- Closes one end of a small vacuum tank in a lifter's control box, and also serves as one of the tank's feet.
- The tank is an aluminium tube, 120 mm wide and 60 mm high outside, with 3 mm walls and 4 mm corners.
- It must be airtight for good; the vacuum reaches -78 kPa.
- The tank stands on a 6 mm plate. Two M5 x 16 countersunk screws come up through that plate into this end, 30 mm left and 15 mm right of the tube's middle, seen from outside the tank.
- The lifter is carried about and set down hard, so the screws need a proper hold.
- 120 a year.

The vacuum presses on about 114 x 54 mm, which is 78 kPa x 0.0062 m² = 480 N. A thin plate would carry that, so the screws decide the thickness. An M5 thread in the plate's lower edge needs metal on both sides, and 10 mm leaves 2.5 mm each way.

The plate is laser-cut from 6061-T6, which can be TIG-welded to the aluminium tube. It has the tube's own outline, 120 x 60 mm with 4 mm corners, so the airtight seam runs round an even edge. Underneath, the bead stands about 1 mm proud and would hold the tank off its plate, so it is filed flush there after welding. On a square edge the file could leave only a thin skin of weld over the joint. The inner edge therefore has a 1.5 mm bevel all round, milled after cutting, and the filed seam is still 1.5 mm deep. The other 1.5 mm of the tube's wall bears on the flat face.

The two holes go up from the lower edge, in the middle of the thickness. They are drilled 15 mm deep and threaded for 12 mm. The screws enter by 10 mm. The holes are blind and stay within the plate, so they can't leak into the tank. They are drilled and tapped in a jig after welding, so heat can't move them and the bead can't run into them. By then weld fills the bevel beside them, so the threads keep their 2.5 mm of metal.

The model, in build123d:

```python
"""Tank end, drawn lying flat: its lower edge faces -y, the tube meets it at z = 0 and +z points out of the tank."""

import math
from build123d import *

TANK_X = 10
TANK_W = 120
TANK_H = 60
TANK_R = 4
TANK_L = 140
TANK_END_T = 10
TANK_BEVEL = 1.5                         # the seam keeps this depth where it is filed flush
VALVE_Y = -122
VALVE_T = 25
TANK_REAR = VALVE_Y - VALVE_T / 2
TANK_SCREWS, TANK_SCREW_DEEP = [(x, y) for x in (-20, 25) for y in (TANK_REAR - TANK_L - TANK_END_T / 2, VALVE_Y)], 15


def outline(corners, origin=(0, 0), plane=Plane.XY):
    """A face through corners (u, v) or (u, v, radius), drawn about origin."""
    with BuildSketch(plane) as face:
        points = [(c[0] - origin[0], c[1] - origin[1]) for c in corners]
        Polygon(*points, align=None)
        for point, corner in zip(points, corners):
            if len(corner) > 2:
                fillet(face.vertices().sort_by_distance((*point, 0))[0], corner[2])
    return face.sketch


def half_section(corners):
    """The half section (r, z) of a round piece."""
    return outline(corners, plane=Plane.XZ)


def point_of(d, angle=118):
    """Height of a drill's point."""
    return d / 2 / math.tan(math.radians(angle / 2))


def drilled(d, depth, thread=0, thread_depth=0, angle=118):
    """A blind hole down from z = 0, with its drill point and its thread."""
    mouth = [(thread / 2, 0), (thread / 2, -thread_depth), (d / 2, -thread_depth)] if thread else [(d / 2, 0)]
    with BuildPart() as hole:
        revolve(half_section([(0, 0), *mouth, (d / 2, -depth), (0, -depth - point_of(d, angle))]), Axis.Z)
    return hole.part


THREAD_RUNOUT = 3


def foot_screw():
    return drilled(4.2, TANK_SCREW_DEEP, 5, TANK_SCREW_DEEP - THREAD_RUNOUT)


with BuildPart() as end:
    with BuildSketch():
        RectangleRounded(TANK_W, TANK_H, TANK_R)
    extrude(amount=TANK_END_T)
    chamfer(end.faces().sort_by(Axis.Z)[0].edges(), TANK_BEVEL)
    with Locations(*[Plane((x - TANK_X, -TANK_H / 2, TANK_END_T / 2), z_dir=(0, -1, 0)) for x, _ in TANK_SCREWS[::2]]):
        add(foot_screw(), mode=Mode.SUBTRACT)

result = end.part
```
